- Covers the drive board and leads at the end of a small robot joint. People may bump against it or lean on it.
- Datum: where the joint's axis meets the housing's rim, which slopes 10°, rising toward +x.
- The housing's outline along the axis: a 100 mm circle on the axis, joined by tangents to a 103 mm circle 12 mm toward -x.
- A gasket, 1.2 mm thick when pressed, lies on the rim.
- M3 threads in the rim, parallel to the axis, at x = 33.1, y = ±29.8 and x = -40.3, y = ±36.3.
- Leads rise to 23.3 mm above the datum.
- IP54, indoors. It is opened for service with a hex key.
- 600 a year; the tooling budget is small.

Six hundred a year will carry a two-plate mould if nothing needs a side core. Every feature therefore opens along the axis, with 1.5° of draft on the walls.

PC-ABS is tough enough for knocks. The walls are 3 mm and the top 4.2 mm. The face stands 29 mm above the datum, which leaves 1.5 mm over the leads. Its edge is rounded 9 mm, for people who bump against it.

The screws run down inside the cap in bosses with walls of 2.1 to 2.2 mm, so the clamping force goes straight to the rim. Because the rim slopes, one pair is M3 x 25 and the other M3 x 35. The heads sit in wells, 3 mm below the face.

Four grooves, 5 mm wide and 2.2 mm deep, cross the face, and half of it is dished 1 mm.

The model, in build123d:

```python
"""Small cap. The origin lies on the joint's axis, 148 mm below the datum; z runs up toward the cap's face."""

import math
from types import SimpleNamespace as Sizes
from build123d import *

CLEAR = {2.5: 2.9, 3: 3.4, 4: 4.5, 5: 5.5, 6: 6.6, 8: 9, 10: 11, 12: 13.5}
HEAD = {2.5: 4.5, 3: 5.5, 4: 7, 5: 8.5, 6: 10, 8: 13, 10: 16, 12: 18}
RIM_SLOPE = 10
GASKET = 1.2
CAP_WALL, CAP_TOP, CAP_DRAFT, GROOVE = 3, 4.2, 1.5, (5, 2.2)
BRAKE = 18
HUB = 6
POST_HIGH = 35
SHIELD = 6
CARRIER = 4
BOARD_STAND = 4
SHAFT_SEAL = 5
CAM_WEB = 3.5
READER_SEAT = 1
SNAP_RING = (1.5, 2.3)
SNAP_LAND = 2
TUBE_NUT = 4
BUSH_WALL = 1


def joint_size(**sizes):
    """One size of joint, with the heights of what is stacked inside it"""
    j = Sizes(**sizes)
    j.web_z = j.out_z - j.web
    j.gear_top = j.out_z + j.gear_long
    if j.hat:  # the motor comes in ahead of the gear, and lies between it and the ledge
        j.spline_z, j.race_z, j.cam_z = j.out_z, j.out_z + j.spline[1], j.out_z + 2
        j.flange_z, j.flange, j.seat = j.gear_top, j.gear - 0.3, j.gear_top + j.case_flange
        j.ledge_top, j.widest, j.centring = j.seat + j.ledge, j.gear, j.race
    else:  # gear and motor are screwed to the ledge's two faces
        j.spline_z, j.race_z, j.cam_z = j.gear_top - j.spline[1], j.seal[2] + 1, j.gear_top - 1 - j.cam
        j.flange_z, j.seat = j.gear_top + j.ledge, j.gear_top
        j.ledge_top, j.widest, j.centring = j.flange_z + 2, j.bearing[1], j.ledge_bore
    j.race_top = j.race_z + j.bearing[2]
    j.cam_top = j.cam_z + j.cam
    j.recess_z = j.cam_z + j.bore_seal[2] + 0.5 + j.cam_screw[0]
    j.shaft_z = j.recess_z + CAM_WEB
    j.pilot_z = j.flange_z - j.pilot
    j.front_z = j.gear_top + j.front_lift
    j.nose_z = j.front_z - SHAFT_SEAL - 2
    j.wall_z = j.front_z + j.front[2]
    j.floor_z = j.wall_z + SNAP_RING[0] + SNAP_LAND
    j.stack_z = j.floor_z + 1 + j.winding
    j.stack_top = j.stack_z + j.stack
    j.slot_z, j.bush = j.stack_top + 0.5, j.lead + 0.4 + 2 * BUSH_WALL
    j.lead_z = j.slot_z + j.bush / 2
    j.case_top = j.stack_top + j.winding + 3
    j.rear_z = j.case_top - 5
    j.shield_top = j.case_top + SHIELD
    j.brake_top = j.shield_top + BRAKE
    j.carrier_z = j.shield_top + POST_HIGH
    j.ring_z = j.brake_top + 2 * HUB
    j.shaft_top = j.ring_z - 0.5
    j.tube_z, j.track_top, j.tube_top = j.web_z - TUBE_NUT, j.recess_z, j.carrier_z + READER_SEAT + j.steady[2]
    j.board_z = j.carrier_z + CARRIER + BOARD_STAND
    j.post_pcd = (j.case + j.stator) / 2
    j.brake_pcd = j.brake - 8
    j.reader = j.rear[0] + 32
    j.inset = j.cap_screw + 2.5
    j.dowel_seat = j.dowel[0] - 0.01  # P7
    j.dowel_deep = 1.3 * j.dowel[0]
    return j


SMALL_BOARD = Sizes(d=76, tab=(50, 23), pad=(-27, -15, 15), bore=14, pcd=68, pole=1.5, tube_x=-1.5, tube_data=(1.8, 0), inner_x=16, outer_x=25, motor_x=-31, phase=4, plug_r=30,
                    inner_data=(26.5, 9.6), outer_data=(14, 16.8), tool=(17, -14))
SMALL = joint_size(
    name="Small", barrel=100, long=177, step=32, egg=(103, 12), rim=148, wall=4.5, blend=5, edge=9, grooves=4, dish=72, cap_screw=3,
    branch=96, branch_z=76, branch_x=63, socket=82, socket_deep=12, spigot_bore=69, seam=(4, 12, 12), dowel=(4, 10), mark=0, key=90,
    hat=True, gear=90, gear_long=29, spline=(70, 7.5), cup=52, cam=11, cam_screw=(2.5, 10), ring=(3, 35, 12), ring_pcd=84, out=(3, 20, 16), out_pcd=62,
    bearing=(54, 90, 18.5), race=72, roller=3, seal=(80, 92, 6), out_z=6, web=7,
    case=71, case_flange=5, pilot=1.5, ledge=9, ledge_bore=78, front_lift=4, stator=60, air_gap=39, stack=24, winding=4,
    front=(30, 42, 7), rear=(25, 37, 7), steady=(15, 21, 4), snap=(29.2, 43.2), shaft_bore=19, shaft_pcd=24, bore_seal=(17, 30, 5), tube=(18, 11), nut_flats=19,
    brake=56, board=SMALL_BOARD, wire=2.6, lead=1.6, lead_slot=8, lane=41.5)


def polar(r, angle):
    return r * math.cos(math.radians(angle)), r * math.sin(math.radians(angle))


def broken(points):
    """An outline whose corners with a third number are chamfered by that much."""
    out = []
    for before, here, after in zip(points[-1:] + points, points, points[1:] + points[:1]):
        if len(here) == 2:
            out.append(here)
            continue
        for other in (before, after):
            far = math.dist(here[:2], other[:2])
            out.append(tuple(h + (o - h) * here[2] / far for h, o in zip(here[:2], other[:2])))
    return out


def outline(points, plane=Plane.XY):
    points = broken(list(points))
    area = sum(a[0] * b[1] - a[1] * b[0] for a, b in zip(points, points[1:] + points[:1]))
    with BuildSketch(plane) as sketch:
        Polygon(*(points if area > 0 else points[::-1]), align=None)
    return sketch.sketch


def spin(points, mode=Mode.ADD, at=Pos()):
    """Revolves a half section of (radius, height) about z."""
    revolve(outline(points, Plane(at * Plane.XZ.location)), Axis.Z.located(at), mode=mode)


def egg(j, z=0, less=0, longer=0):
    """The outline of a housing under its cap: the barrel's circle, and a larger one behind it where the leads run."""
    small, large, back = j.barrel / 2 - less, j.egg[0] / 2 - less, j.egg[1] + longer
    angle = math.degrees(math.acos((large - small) / back))
    front, rear = polar(small, angle), polar(large, angle)
    with BuildSketch(Plane.XY.offset(z)) as sketch:
        with BuildLine():
            ThreePointArc((front[0], -front[1]), (small, 0), front)
            Line(front, (rear[0] - back, rear[1]))
            ThreePointArc((rear[0] - back, rear[1]), (-back - large, 0), (rear[0] - back, -rear[1]))
            Line((rear[0] - back, -rear[1]), (front[0], -front[1]))
        make_face()
    return sketch.sketch


def rim_at(j, above=0):
    return Pos(0, 0, j.rim) * Rot(0, -RIM_SLOPE, 0) * Pos(0, 0, above)


def rim_z(j, x):
    return j.rim + x * math.tan(math.radians(RIM_SLOPE))


def boss_spots(j, inset):
    """Where the bosses of a cap's four screws stand round the egg, so far in from its skin."""
    front, rear = polar(j.barrel / 2 - inset, 42), polar(j.egg[0] / 2 - inset, 128)
    return [(x, s * y) for x, y in (front, (rear[0] - j.egg[1], rear[1])) for s in (1, -1)]


def cap_screws(j):
    """Place and length of the four screws of a cap."""
    seat = j.long - 2 * j.cap_screw
    return [(Pos(x, y, seat), 5 * math.ceil((seat - rim_z(j, x) + 1.5 * j.cap_screw) / 5)) for x, y in boss_spots(j, j.inset)]


def cap_body(j, wall=0, top=0):
    low = rim_z(j, -j.barrel) - 2
    with BuildPart() as body:
        extrude(egg(j, low, wall - (j.rim - low) * math.tan(math.radians(CAP_DRAFT))), j.long - top - low, taper=CAP_DRAFT)
        fillet(body.edges().group_by(Axis.Z)[-1], j.edge - wall)
    return body.part


def cap_room(j):
    """The inside of a cap, with the four screw bosses standing in it"""
    size = j.cap_screw
    with BuildPart() as room:
        add(cap_body(j, CAP_WALL, CAP_TOP))
        for at, long in cap_screws(j):
            thin, thick = CLEAR[size] / 2 + 2.4, HEAD[size] / 2 + 3
            spin([(0, -long - 9), (thin - 0.5, -long - 9), (thin + 0.2, -6), (thick, -2.5), (thick + 0.2, 3 * size), (0, 3 * size)], Mode.SUBTRACT, at)
    return room.part


def cap_relief(j):
    """Grooves, the dished half of the face, and the screws' wells."""
    wide, deep = GROOVE
    pitch, first = 2 * wide + 0.6, -j.egg[1] + 4
    with BuildPart() as relief:
        for k in range(j.grooves):
            x = first + k * pitch
            flanks = [(x - wide / 2 + 0.6, j.long - deep), (x + wide / 2 - 0.6, j.long - deep), (x + wide / 2 + 0.3, j.long + 1), (x - wide / 2 - 0.3, j.long + 1)]
            extrude(outline(flanks, Plane.XZ), j.egg[0] / 2, both=True)
        with BuildSketch(Plane.XY.offset(j.long + 1)):
            with Locations((first - pitch / 2, 0)):
                Circle(j.dish / 2 + 1)
                Rectangle(j.dish, 2 * j.dish, align=(Align.MIN, Align.CENTER), mode=Mode.SUBTRACT)
        extrude(amount=-2, taper=30)
        for at, long in cap_screws(j):
            r, well = CLEAR[j.cap_screw] / 2, HEAD[j.cap_screw] / 2 + 0.4
            spin([(0, -long), (r, -long), (r + 0.5, 0), (well, 0), (well + 0.3, 3 * j.cap_screw), (0, 3 * j.cap_screw)], at=at)
    return relief.part


j = SMALL

with BuildPart() as part:
    add(cap_body(j))
    add(cap_room(j), mode=Mode.SUBTRACT)
    add(cap_relief(j), mode=Mode.SUBTRACT)
    split(bisect_by=Plane(rim_at(j, GASKET)), keep=Keep.TOP)

result = part.part
```
